A survey antenna has to stand above the other equipment on a rover's deck. Heights are from the flat washer, 50 mm across, on which the support stands.

- Antenna: 0.72 kg, 160 mm wide, with a flat hub 34 mm across and a central 5/8-11 UNC thread 24 mm deep. It must screw fully home against its hub.
- Radio whips nearby end 105 mm up; the antenna's underside must be higher.
- From below, one M6 screw on the axis reaches 11 mm past the washer's face.
- The antenna's cable socket must end up pointing to the rover's left, wherever the thread happens to start.
- Someone may push the antenna's rim with 50 N sideways, 54 mm above its seat.
- Outdoors, dry weather; 25 a year.

The mast is a single turned bar of 6061-T6, 19.05 mm across, so thread, shoulder and foot share one axis. From foot to shoulder it is 119 mm, which puts the antenna 14 mm above the whips.

The stud is 22 mm long in a 24 mm hole, so it cannot bottom. Its first 5 mm are relieved to 12.6 mm, below the thread's root: without this the thread would run out at the shoulder and the hub would not seat. The end has a 1.5 mm chamfer to start the thread.

The foot is flat, with one M6 thread on its axis, 16 mm deep. Since nothing keys it, the whole mast can be turned until the socket points left, and then tightened. A 50 N push gives 50 x 0.173 = 8.7 N m at the foot. Over a 9 mm radius that needs about 970 N of clamp, which an M6 screw gives easily.

CAD program (build123d, mm):

```python
"""Antenna mast."""

from build123d import *

M6_DRILL, TAP_RUN_OUT = 5, 4
CHAMFER = 0.5
MAST_D = 19.05
MAST_L = 119
MAST_THREAD = 16
STUD_D = 15.875
STUD_L = 22
STUD_RELIEF = 5
STUD_RELIEF_D = 12.6
STUD_CHAMFER = 1.5
ON_BASE = (Align.CENTER, Align.CENTER, Align.MIN)
FROM_TOP = (Align.CENTER, Align.CENTER, Align.MAX)


def tapped_m6(depth):
    """A blind M6 hole from z = 0 downward, with its tap drill."""
    with BuildPart() as hole:
        Cylinder(3, depth, align=FROM_TOP)
        Cylinder(M6_DRILL / 2, depth + TAP_RUN_OUT, align=FROM_TOP)
    return hole.part


with BuildPart() as mast:
    Cylinder(MAST_D / 2, MAST_L, align=ON_BASE)
    chamfer(mast.edges().group_by(Axis.Z)[0], CHAMFER)
    Cylinder(STUD_RELIEF_D / 2, MAST_L + STUD_RELIEF, align=ON_BASE)
    with Locations((0, 0, MAST_L + STUD_RELIEF)):
        Cylinder(STUD_D / 2, STUD_L - STUD_RELIEF, align=ON_BASE)  # 5/8-11 UNC
    chamfer(mast.edges().group_by(Axis.Z)[-1], STUD_CHAMFER)
    with Locations(Rotation(180, 0, 0)):
        add(tapped_m6(MAST_THREAD), mode=Mode.SUBTRACT)

result = mast.part
```
